Six identical ribs hold the skins of the drone's centre wing to its two spars, and we build 600 a year. Light foam is poured between the skins afterwards and must be able to run through the inner four; it ends short of the outermost two.

The section is a NACA 3415 of 500 mm chord, with skins 1 mm thick. From the main spar's centre, the leading edge is 145 mm ahead and the chord line 13 mm below. The main spar is a 55 mm tube. The rear spar, 15 mm, lies 175 behind and 1 below.

A 20 mm conduit passes 71 behind and 14 above, and a 12 mm one 127 behind and 1 below. In the outermost ribs a 16 mm plug socket is bonded instead, 128 behind and 1 below. At 3 g a rib passes about 200 N from skins to spars.

With 200 N spread round a 500 mm section, stiffness and glue area matter more than strength. 3 mm birch plywood gives both at little mass, bonds well, and is laser-cut complete.

The outline is the aerofoil less the skin and a glue line. The spars' holes are 55.2 and 15.2 mm, which leaves 0.1 mm for glue.

One pattern serves all six places. The 16.2 mm hole behind the main spar holds the socket in the outermost ribs and lets the 12 mm conduit through in the others. The 20 mm conduit uses one of five round windows.

These windows are 18 to 50 mm across, as the section's height allows, and leave 3.5 mm of rim or more under the skins. They save mass, and in the inner four ribs the foam runs through them and locks the rib in place. The outermost two are held by their glue alone.

CAD program (CadQuery, mm):

```python
"""Centre rib. x runs aft and y up, from the point on the chord line 13 mm below the main spar's centre."""

import math
import cadquery as cq

BOND = 0.1
WING_WALL = 1
WING_THICK, WING_CAMBER = 0.15, 0.03  # NACA 3415
ROOT_LE, ROOT_CHORD = -145, 500
SPAR_Y = 0
SPAR_Z = 13
SPAR_D = 55
REAR_Y = 175
REAR_Z = 12
REAR_D = 15
PLY = 3
PLUG_Y = 128
PLUG_D = 16


def spread(a, b, count):
    return [a + (b - a) * k / (count - 1) for k in range(count)]


def inset(points, depth):
    """A section moved down into the body by depth."""
    ends = [points[0] * 3 - points[1] * 3 + points[2], *points, points[-1] * 3 - points[-2] * 3 + points[-3]]
    moved = []
    for k, p in enumerate(points):
        n = cq.Vector(0, 0, 1).cross(ends[k + 2] - ends[k]).normalized()
        moved.append(p - n * depth)
    return moved


STATIONS = [s * (s + 0.02) / 1.02 for s in spread(0, 1, 19)]  # shares of the chord; the leading edge keeps 5 degrees of draft


def naca(u, thick):
    s = math.sqrt(1.02 * u + 0.0001) - 0.01
    return 5 * thick * (0.2969 * s - 0.126 * u - 0.3516 * u ** 2 + 0.2843 * u ** 3 - 0.1036 * u ** 4)


def wing_height(u, chord, side):
    """Upper (1) or lower (-1) surface. The lower skin keeps its thickness to the trailing edge, and the upper one ends on it."""
    camber = WING_CAMBER * (1 - ((u - 0.4) / (0.4 if u < 0.4 else 0.6)) ** 2)
    return chord * (camber + side * naca(u, WING_THICK)) - (side < 0) * (WING_WALL + 1.5 * BOND) * u


def wing_z(y, side):
    return wing_height((y - ROOT_LE) / ROOT_CHORD, ROOT_CHORD, side)


def wing_curve(side):
    return [cq.Vector(ROOT_LE + u * ROOT_CHORD, wing_height(u, ROOT_CHORD, side), 0) for u in STATIONS]


def wing_rib():
    """The room inside the wing's skins, less the glue line."""
    depth = WING_WALL + 1.5 * BOND
    upper, lower = inset(wing_curve(1), depth)[:-1], inset(wing_curve(-1), -depth)[:-1]
    nose = cq.Vector(upper[0].x, (upper[0].y + lower[0].y) / 2, 0)
    parameters = [float(k) for k in range(len(upper))]
    return (
        cq.Workplane("XY", origin=(0, 0, -PLY / 2))
        .spline([nose, *upper[1:]], parameters=parameters)
        .lineTo(lower[-1].x, lower[-1].y)
        .spline([*lower[:0:-1], nose], parameters=parameters)
        .wire()
    )


def windows(places, rim=7, most=25):
    """Centres and diameters of round windows down the middle of a rib."""
    return [((y, (high + low) / 2), 2 * min(round((high - low) / 2 - rim), most)) for y in places for high, low in [(wing_z(y, 1), wing_z(y, -1))]]


CENTRE_WINDOWS = windows((-112, -62, 70, 215, 255))

HOLES = [
    ((SPAR_Y, SPAR_Z), SPAR_D + 2 * BOND),
    ((REAR_Y, REAR_Z), REAR_D + 2 * BOND),
    *CENTRE_WINDOWS,
    ((PLUG_Y, REAR_Z), PLUG_D + 2 * BOND),
]

rib = wing_rib()
for centre, d in HOLES:
    rib = rib.moveTo(*centre).circle(d / 2)

result = rib.extrude(PLY)
```
